At each end of a robot's floor track, a light frame carries the way cover beyond the bed, and this member ties that frame together across the track. Measured from its middle, two bearers 40 wide lie on top of it at ±305 mm, two glide bars 40 wide are let in over it at ±370, and two legs of 40 x 40 stand under it at ±500. When the carriage runs into its shock absorbers, each bearer can press down with 10 kN. The frame is one permanent piece, painted, and gets chips and coolant. Eighty are needed a year.

The load sets the section. Each bearer presses 195 mm inside a leg, so the bending moment is 10 kN × 195 = 1.95 kNm. A solid 40 mm square has a section modulus of 40³ / 6 = 10,700 mm³ and sees 183 MPa, under the 225 at which S235 of this thickness yields. A 35 mm square would see 273 and yield.

Forty also matches the legs, so their faces lie flush on three sides. Those straight seams have no corner for a fillet and take butt welds, in a 5 mm bevel ground along the three edges of the leg's top; only the leg's inner side takes a fillet weld. The length is 1040, which ends the bar level with the legs' outer faces.

It is sawn from bar and needs no holes or machining: the frame is welded, and the glide bars carry the notches. Mild steel S235 welds without preheating at this size. It is painted together with its frame.

The model, in build123d:

```python
"""Cross bar."""

import math
from functools import cache
from types import SimpleNamespace as Sizes
from build123d import *

def spaced(count, pitch):
    return [(k - (count - 1) / 2) * pitch for k in range(count)]


def servo(name, torque, rpm, ratio, grams, **sizes):
    return Sizes(name=name, torque=torque, rpm=rpm, ratio=ratio, grams=grams, **{"seat": 12, "adapter": 14, "apart": False, "neck": 0, "relieved": False, "rotor": True, "socket": 42, "top_socket": False, **sizes})


TRACK_SERVO = servo("Track", 20, 4000, 12, (12000, 15500), flange=170, pilot=110, nose=20, bolts=73, m=10, body=120, length=125, shank=32, motor=130, motor_length=265, rotor=False)
TRACK_PINION = Sizes(name="Track pinion", module=4, teeth=24, width=44, gap=42, servo=TRACK_SERVO)
RACK_TEETH = 160
BED_LENGTH = RACK_TEETH * math.pi * TRACK_PINION.module  # one rack to a module
BED_TOP = 250
RAIL = Sizes(x=370, w=45, h=38, holes=spaced(19, 105), stagger=52.5, m=12)  # size 45, drilled to order
RACK = Sizes(pitch_x=228, w=46, h=40, screw_x=254, holes=spaced(16, BED_LENGTH / 16), m=10)
DATUM = Sizes(top=BED_TOP + 5, rack=RACK.pitch_x + RACK.w - TRACK_PINION.module, rail=RAIL.x - RAIL.w / 2)  # a raised strip, whose edges rack and rails are pushed against
BAR = 40
LEG = Sizes(x=500, y=265, under=105, m=16)
RAIL.top = BED_TOP + RAIL.h


@cache
def make_cross_bar():
    with BuildPart() as bar:
        Box(2 * LEG.x + BAR, BAR, BAR)
    return bar.part


LEG.length = DATUM.top - BAR - LEG.under

result = make_cross_bar()
```
